A benchtop spray coater has a flat steel deck made of two panels, with mains electrics below it. This part closes the seam between them.

- The seam is 2 mm wide and runs from the deck's front edge (0) to its rear edge (544 mm), along the machine's centre line.
- Both panels are 1.2 mm brushed stainless sheet, level with each other, with no holes beside the seam.
- Flush studs sit in the panels 30 mm either side of the centre line; stay within 25 mm of it.
- Spilled slurry, water, alcohol and cleaning solvent must not get through.
- The deck is wiped by hand, so nothing may catch a cloth or a finger.
- It carries no load.
- 60 a year.

The seam needs a cover that seals along its whole length and hardly stands up from the deck. A flat strip does this. A folded or T-shaped section would add work and gain nothing, since there is no load.

I take 304 stainless, brushed like the panels, so it resists the same liquids and doesn't form a couple with them. It is 0.8 mm thick, which keeps the step low.

At 30 mm wide it overlaps each panel by (30 − 2) / 2 = 14 mm. That is a broad land for a solvent-proof sealant, which also holds it down. Screws would need holes through the deck, each one a new leak, so the strip has none.

It runs the full 544 mm, flush with both edges. It is laser-cut to its outline, with the corners rounded to 1 mm so that no sharp point meets the cloth. The upper edges stand 0.8 mm above the deck all round, and a raw, square laser-cut edge there catches a cloth and can cut a finger. So all edges are deburred after cutting, and the upper ones are rounded to 0.3 mm.

CAD program (build123d, mm):

```python
"""Deck strip."""

from build123d import *

UP = (0, 0, 1)
BASE_DEPTH = 540
DECK_END = BASE_DEPTH + 4
STRIP_W = 30
STRIP_T = 0.8
EDGE_R = 0.3  # upper edges, which meet cloth and fingers; the lower ones are only deburred


def outline(points):
    """A closed outline; a third number rounds that corner."""
    with BuildSketch() as sketch:
        Polygon(*(p[:2] for p in points), align=None)
        for p in points:
            if len(p) > 2:
                fillet(sketch.vertices().sort_by_distance((*p[:2], 0))[0], p[2])
    return sketch.sketch


def oblong(xs, ys, radius):
    return outline([(xs[0], ys[0], radius), (xs[1], ys[0], radius), (xs[1], ys[1], radius), (xs[0], ys[1], radius)])


def along_z(section, z0, z1, mode=Mode.ADD):
    extrude(Plane.XY.offset(z0) * section, amount=z1 - z0, dir=UP, mode=mode)


with BuildPart() as lap:
    along_z(oblong((-STRIP_W / 2, STRIP_W / 2), (0, DECK_END), 1), 0, STRIP_T)
    fillet(lap.edges().group_by(Axis.Z)[-1], EDGE_R)

result = lap.part
```
